Four upright struts surround the thigh in an adjustable leg socket. We need the piece that holds a strut's foot on the base plate, 1,200 a year.

Datum: the socket's axis on the base's flat top, x pointing outward. Two M6 bolts come up from below at x = 21 and 38, into a nut plate 11 wide on top. With them slack, the strut must swivel ±10° about the inner bolt.

The strut's outer face is curved across its width to a 70 mm radius, and it is 42 wide. Its foot starts at x = 71, 7.5 mm up, and leans outward by 10°. Struts are 5 or 10 mm thick, growing toward the limb. Three M5 screws pass through from outside, into a tapped plate 4 mm thick on the strut's inner face: one central, 14 mm above the foot, and two at ±13.5° round the curve, 6 mm above it.

A strut can bring 70 N m of bending, and one of them 2,490 N straight down. A cup 114 across stands inside. Sweat is to be expected.

I want one bracket for both strut thicknesses. So the strut is located by its outer face, against a pocket of 70 mm radius that is open toward the limb; a thicker strut simply grows inward. The pocket is 44 wide for the 42 mm strut, and its floor takes the downward load directly, not through the screws.

The cuff's wall is 3 mm outside the strut, 20.5 high and 54 wide. It leans 10° with the strut. The screw holes are 5.3 mm.

The foot is a flat tongue, 7 thick. The inner hole is round, the outer one a kidney about it, long enough for ±10°. The tongue widens from 16 mm at its nose to 25 just past the outer bolt, then flares to the cuff through 15 mm radii. There 70 N m on 25 x 7 mm gives 343 MPa, which calls for 7075 rather than a softer grade. Across the kidney less metal is left, and the joint relies on the nut plate's clamping; that is to be tested. It is milled, with the leaning pocket cut in a tilted setting, then tumbled and anodised.

CAD program (build123d, mm):

```python
"""Bracket."""

from build123d import *

PIVOT_R = 21
BOLT_PITCH = 17
SWIVEL = 10
FOOT_T = 7
FOOT_NOSE_R = 8
FOOT_WAIST, FOOT_BLEND = (42, 12.5), 15  # the foot stays slim as far as its outer bolt
CUFF_HALF, CUFF_POCKET_HALF, CUFF_WALL, CUFF_H, CUFF_INSIDE, CUFF_LEAN = 27, 22, 3, 20.5, 59, 10
CUFF_HOLE = 5.3
CUFF_ROUND = 1.5
CUFF_SCREWS = [(-13.5, 6), (0, 14), (13.5, 6)]  # angle across the cuff, height above its floor
CLAD_T = 4
STRUT_FOOT = (71, 7.5)
STRUT_CURVE = 70
SEAT_STRUT_T = 10


def block(x0, x1, y0, y1, z0, z1):
    return Solid.make_box(abs(x1 - x0), abs(y1 - y0), abs(z1 - z0), Plane((min(x0, x1), min(y0, y1), min(z0, z1))))


def rod(d, start, way, length):
    return Solid.make_cylinder(d / 2, length, Plane(start, z_dir=way))


CUFF = Pos(STRUT_FOOT[0], 0, STRUT_FOOT[1]) * Rot(0, CUFF_LEAN, 0) * Pos(-STRUT_CURVE, 0, 0)


def cuff_screw_places():
    return [Rot(0, 0, angle) * Pos(STRUT_CURVE + CUFF_WALL, 0, z) * Rot(0, 90, 0) for angle, z in CUFF_SCREWS]


def cuff_holes(d):
    return [place * rod(d, (0, 0, 1), (0, 0, -1), CUFF_WALL + SEAT_STRUT_T + CLAD_T + 2) for place in cuff_screw_places()]


def cuff_slice(radius, half, corner):
    with BuildSketch() as plan:
        Circle(radius)
        Rectangle(90, 2 * half, align=(Align.MIN, Align.CENTER), mode=Mode.INTERSECT)
        fillet(plan.vertices().filter_by_position(Axis.X, 1, radius - 1), corner)
    return plan.sketch


def cuff_plan():
    return cuff_slice(STRUT_CURVE + CUFF_WALL, CUFF_HALF, 3)


def cuff_pocket():
    return cuff_slice(STRUT_CURVE, CUFF_POCKET_HALF, 2.6)


with BuildPart() as cuff:
    extrude(Pos(0, 0, CUFF_H) * cuff_plan(), -50)
    fillet(cuff.edges().group_by(Axis.Z)[-1].sort_by(Axis.X)[1:], CUFF_ROUND)
    extrude(cuff_pocket(), CUFF_H, mode=Mode.SUBTRACT)
    add(cuff_holes(CUFF_HOLE), mode=Mode.SUBTRACT)
with BuildPart() as bracket:
    add(CUFF * cuff.part)
    add(block(CUFF_INSIDE, 100, -40, 40, 0, 50), mode=Mode.INTERSECT)
    with BuildSketch() as foot:
        with BuildLine():
            nose, (x, y) = CenterArc((PIVOT_R, 0), FOOT_NOSE_R, 102, 156), FOOT_WAIST
            Polyline(nose @ 1, (x, -y), (CUFF_INSIDE, -CUFF_HALF), (CUFF_INSIDE, CUFF_HALF), (x, y), nose @ 0)
        make_face()
        fillet(foot.vertices().filter_by_position(Axis.X, x - 1, x + 1), FOOT_BLEND)
        with Locations((PIVOT_R, 0)):
            Circle(3.2, mode=Mode.SUBTRACT)
        with BuildLine(mode=Mode.PRIVATE):
            kidney = CenterArc((PIVOT_R, 0), BOLT_PITCH, 1 - SWIVEL, 2 * SWIVEL - 2)
        SlotArc(kidney, 6.6, mode=Mode.SUBTRACT)
    extrude(amount=FOOT_T)

result = bracket.part
```
